Between a servo's control board and the metal tray under it something must keep 8.4 V off the metal, let the board's heat through and stop the board from shifting in vibration. The board is 18.7 x 8.5 mm with its corners cut off by 2.15 mm; the tray's flat floor, on the same centre, is 20.1 x 9 mm with corners cut off by 2.4 mm and rounded, and no more than 0.2 mm of height can be spared. 3,000 a year.

A polyester film with adhesive on both faces does all three jobs in one piece, and needs no screws or clips on a crowded board.

It is 0.1 mm thick, half of what the height allows. Over the board's 150 mm² at 0.2 W/(m K) that is a resistance of about 3 K/W, so the heat gets into the tray easily.

The outline is 19 x 8.8 mm. That leaves a border of 0.15 mm along the board's straight sides, so no edge or solder point hangs over bare metal, and 0.1 mm to the tray's long walls, so the film lies flat. The corners are cut off by 2.15 mm like the board's, and rounded by 0.5 mm.

A flat shape like this is blanked on an etched flexible die, which costs little at this volume and holds about ±0.1 mm. A steel-rule die's usual ±0.25 mm could make the film 9.05 mm wide, too wide for the 9 mm floor.

The model, in FreeCAD:

```python
"""Insulator."""

import FreeCAD as App
import Part
from FreeCAD import Vector

FILM_L, FILM_W, FILM_CUT, FILM_R, FILM_T = 19, 8.8, 2.15, 0.5, 0.1  # adhesive on both faces; it lies under the whole board, and passes the board's heat to the tray


def clipped_corners(length, width, cut):
    x, y = length / 2, width / 2
    return [(x, y - cut), (x - cut, y), (cut - x, y), (-x, y - cut), (-x, cut - y), (cut - x, -y), (x - cut, -y), (x, cut - y)]


points = [Vector(x, y, 0) for x, y in clipped_corners(FILM_L, FILM_W, FILM_CUT)]
outline = Part.Face(Part.makePolygon(points + points[:1]))
film = outline.extrude(Vector(0, 0, FILM_T))
corners = [e for e in film.Edges if abs(e.CenterOfMass.z - FILM_T / 2) < 1e-4]
film = film.makeFillet(FILM_R, corners)

result = film
Part.show(result)
```
